The rear wall of a folding wagon's cloth bin has to close the bin, cover the scissor bars behind it and carry a pouch 336 mm wide on its outside. Take the foot of the wall's inner face as datum, x outward, y across, z up. The bin's floor lies 2 mm lower, and its hem is sewn to the wall's inner face up to z 17. The bars lie between x 9 and 35, with pin ends out to x 41; a cable tied along the outer bar reaches x 42.4 at its two ties. The rim is at z 367.5. Posts and risers fill the corners, so the bin's outline runs straight to y ±171, then diagonally to the side walls, which begin at x −59, y ±231. Tabs that hang the bin lap the rim's ends from y ±145 outward. Cargo leaning on a slope presses with 140 N. The wall must fold with the frame thousands of times outdoors; 20,000 a year.

A wall that bunches up whenever the frame closes must be cloth, here 1 mm thick. Wall, rim, outer skirt and both corner pieces come from one die-cut blank, which leaves no seam along the rim where people grab it.

From its foot the cloth rises 367.5 mm, turns outward over the bars and hangs down again as a skirt. The gap between wall and skirt is 42 mm, so the furthest pin ends clear the skirt by 2 mm. The cable's ties clear it by only 0.6 mm, so the limp cloth will touch them; their heads and cut ends belong on the bar's edge, away from the skirt. The skirt ends 16 mm above the wall's foot. It keeps fingers off the bars only as far as y ±169. The bars run on to y ±200, so their end pivots at y ±186 stay bare and the need to cover the bars is missed: below the rim the skirt must be cut wider, to y ±200, for which the blank has room. Even then hands must keep clear of the pivots while the frame folds, as the skirt rises with the rim. It also gives the pouch a flat ground 338 mm wide.

At each side a wing crosses the corner diagonally and laps the side wall by about 20 mm for the seam. The wings stop 6 mm below the rim, clear of its fold. The tabs get 24 mm of lap at each end of the rim.

Folds have an inside radius of 3 mm.

The model, in build123d:

```python
"""Rear panel."""

import math
from build123d import *

POST_FOOT = 243
SPAN = 372  # pivot to pivot across one cross, open
HIGH_PIVOT = 595
LUG_REACH = 35  # riser's axis to a pivot
RISER_X, RISER_Y = SPAN + LUG_REACH, SPAN / 2 + LUG_REACH
CLEVIS_PIN = 18.5
CLOTH, HEM_R = 1, 3
BIN_X, BIN_Y, SKIRT_OUT = RISER_X + 10, RISER_Y + 10, 43
BIN_FOOT, BIN_RIM, SKIRT_FOOT = POST_FOOT + 3, HIGH_PIVOT + CLEVIS_PIN, 262
SIDE_HALF, END_HALF, BIN_CORNER = 358, 170, 588  # X and Y run from the wagon's middle; the corners are cut off where X + Y reaches BIN_CORNER
SEAM = 20


def bends_of(corners):
    """Each corner's point, radius and the unit vectors to its two neighbours."""
    points = [Vector(*c[:2]) for c in corners]
    for k, c in enumerate(corners):
        yield points[k], c[2] if len(c) > 2 else 0, (points[k - 1] - points[k]).normalized(), (points[(k + 1) % len(points)] - points[k]).normalized()


def outline(corners, z=0):
    """The sketch of an outline at height z."""
    edges, ends = [], []
    for p, r, back, on in bends_of(corners):
        half = math.radians(back.get_angle(on)) / 2
        ends.append((p + back * (r / math.tan(half)), p + (back + on).normalized() * (r / math.sin(half) - r), p + on * (r / math.tan(half))))
    for (a, m, b), (c, _, _) in zip(ends, ends[1:] + ends[:1]):
        if (a - b).length > 1e-4:
            edges.append(Edge.make_three_point_arc(a, m, b))
        if (b - c).length > 1e-4:
            edges.append(Edge.make_line(b, c))
    return Pos(0, 0, z) * Face(Wire(edges))


def band(path, t, r=HEM_R):
    """The outline of a strip t thick along its middle line, bent with the inside radius r."""
    left, right = [], []
    points = [Vector(*p) for p in path]
    ways = [(b - a).normalized() for a, b in zip(points, points[1:])]
    for p, a, b in zip(points, ways[:1] + ways, ways + ways[-1:]):
        side, turn = Vector(0, 0, 1).cross(a + b) * (t / 2 / (1 + a.dot(b))), a.cross(b).Z
        radii = (0, 0) if abs(turn) < 1e-6 else (r, r + t) if turn > 0 else (r + t, r)
        left.append(((p + side).X, (p + side).Y, radii[0]))
        right.append(((p - side).X, (p - side).Y, radii[1]))
    return right + left[::-1]


def slab(corners, z0, z1, mode=Mode.ADD, on=Plane.XY):
    extrude(on * outline(corners, z0), amount=z1 - z0, dir=on.z_dir, mode=mode)


def panel_path(skirt_foot):
    """Middle line of a panel, outward and up from the foot of its wall: wall, rim, outer skirt."""
    mid, top = CLOTH / 2, BIN_RIM - CLOTH / 2 - BIN_FOOT
    return [(mid, 0), (mid, top), (SKIRT_OUT + mid, top), (SKIRT_OUT + mid, skirt_foot - BIN_FOOT)]


WING_SPAN = (0, BIN_RIM - BIN_FOOT - 6)
WING_PATH = [(CLOTH / 2, END_HALF - 10), (CLOTH / 2, BIN_CORNER - BIN_X + 0.7), (BIN_CORNER - BIN_Y - BIN_X + CLOTH + 0.7, BIN_Y - CLOTH / 2), (SIDE_HALF - SEAM - BIN_X, BIN_Y - CLOTH / 2)]
END_RIM_HALF = END_HALF - 1
skirt_foot = SKIRT_FOOT

with BuildPart() as panel:
    slab(band(panel_path(skirt_foot), CLOTH), -END_RIM_HALF, END_RIM_HALF, on=Plane.XZ)
    for s in (1, -1):
        slab(band([(x, s * y) for x, y in WING_PATH], CLOTH), *WING_SPAN)

result = panel.part
```
